Design the inner arm of a single-stage scissor lift for 500 kg. Each machine has one per side.

The centre pivot is the datum. The fixed pivot and the roller pin lie in line with it, 540 mm to either side. Both pivots are 20 mm pins in bushes of 23 mm outside diameter; the roller pin's shank is 20 mm. A 56 mm lifting tube joins the inner face 192 mm from the centre, toward the fixed pivot.

The pin line swings from 6.5° to 43°. The fixed pivot is only 19.5 mm above the base, and the roller pin 19.5 mm below the deck sheet. A cross-beam 40 mm high stands on the base, its face 29 mm beyond the fixed pivot. The pivot's lugs leave 19 mm for the arm and a 1.5 mm bush flange.

At the lowest position each arm carries 3.1 kN down at the centre and 1.2 kN at the roller; the tube lifts it.

Bending beside the lifting tube sets the section: 3.1 × 192 + 1.2 × 732 mm gives just under 1.5 kN m. A flat bar 65 × 15 mm has 10,560 mm³, so it sees about 140 MPa. S355 leaves a factor of 2.5 for loads that stand off centre. The 15 mm plate and the bush flange fit between the lugs with 2.5 mm to spare.

A bar this deep with its pins on the middle line would strike base and deck. I therefore set the end pins 14.5 mm off the middle, in opposite directions. The arm then reaches only 18 mm beyond each pin's axis, which clears base and deck by 1.5 mm.

The opposite edge tapers over the last 56 mm to an 18 mm round end. Left square, the fixed end would swing into the cross-beam as the arm rises.

The outline is laser-cut. Both 23 mm bush holes are reamed in a jig after the arms are welded into a frame, so that left and right stay in line.

The part in FreeCAD (millimetres):

```python
"""Inner arm."""

import math
import FreeCAD as App
import Part
from FreeCAD import Vector

SIDES = (-1, 1)
LEAD = 0.5  # lead-in chamfer of bores
WELD_PLAY = 0.2  # of the roller pin in its hole, where it is welded to the arm
BUSH_D = 23
ARM_HALF, ARM_W, ARM_T, ARM_TIP_R, ARM_TAPER = 540, 65, 15, 18, 56
ARM_OFFSET = ARM_W / 2 - ARM_TIP_R  # the end pins lie this far off the bar's middle line
PIN = 20


def polar(r, degrees, about=(0, 0)):
    return about[0] + r * math.cos(math.radians(degrees)), about[1] + r * math.sin(math.radians(degrees))


def plate(shape, thickness, holes=(), seats=()):
    """A flat piece about z = 0, with plain holes and reamed seats ((x, y), diameter)."""
    part = shape.translated(Vector(0, 0, -thickness / 2)).extrude(Vector(0, 0, thickness))
    for at, d in holes:
        part = part.cut(Part.makeCylinder(d / 2, 2 * thickness, Vector(*at, -thickness)))
    for at, d in seats:
        part = part.cut(bored(d, thickness / 2).translated(Vector(*at, 0)))
    return part


def bored(d, half):
    """A through bore about z = 0 with a lead-in at each end."""
    bore = Part.makeCylinder(d / 2, 2 * (half - LEAD), Vector(0, 0, LEAD - half))
    low = Part.makeCone(d / 2 + LEAD, d / 2, LEAD, Vector(0, 0, -half))
    high = Part.makeCone(d / 2, d / 2 + LEAD, LEAD, Vector(0, 0, half - LEAD))
    return bore.multiFuse([low, high]).removeSplitter()


ARM_FIXED_END, ARM_ROLLING_END, ROLLER_PIN_HOLE = (-ARM_HALF, -ARM_OFFSET), (ARM_HALF, ARM_OFFSET), PIN + WELD_PLAY
centre_hole = BUSH_D

edge, knee = ARM_W / 2, ARM_HALF - ARM_TAPER
reach = math.hypot(ARM_TAPER, edge + ARM_OFFSET)
touch = math.degrees(math.atan2(-edge - ARM_OFFSET, -ARM_TAPER) + math.acos(ARM_TIP_R / reach))
outline = []
for way in SIDES:
    turn = 90 - 90 * way
    tip = (way * ARM_HALF, way * ARM_OFFSET)
    start = Vector(-way * ARM_HALF, -way * edge, 0)
    bend = Vector(way * knee, -way * edge, 0)
    arc = [Vector(*polar(ARM_TIP_R, a + turn, tip), 0) for a in (touch, (touch + 90) / 2, 90)]
    outline += [
        Part.LineSegment(start, bend).toShape(),
        Part.LineSegment(bend, arc[0]).toShape(),
        Part.Arc(*arc).toShape(),
    ]
shape = Part.Face(Part.Wire(outline))

result = plate(shape, ARM_T, [(ARM_ROLLING_END, ROLLER_PIN_HOLE)], [(ARM_FIXED_END, BUSH_D), ((0, 0), centre_hole)])
Part.show(result)
```
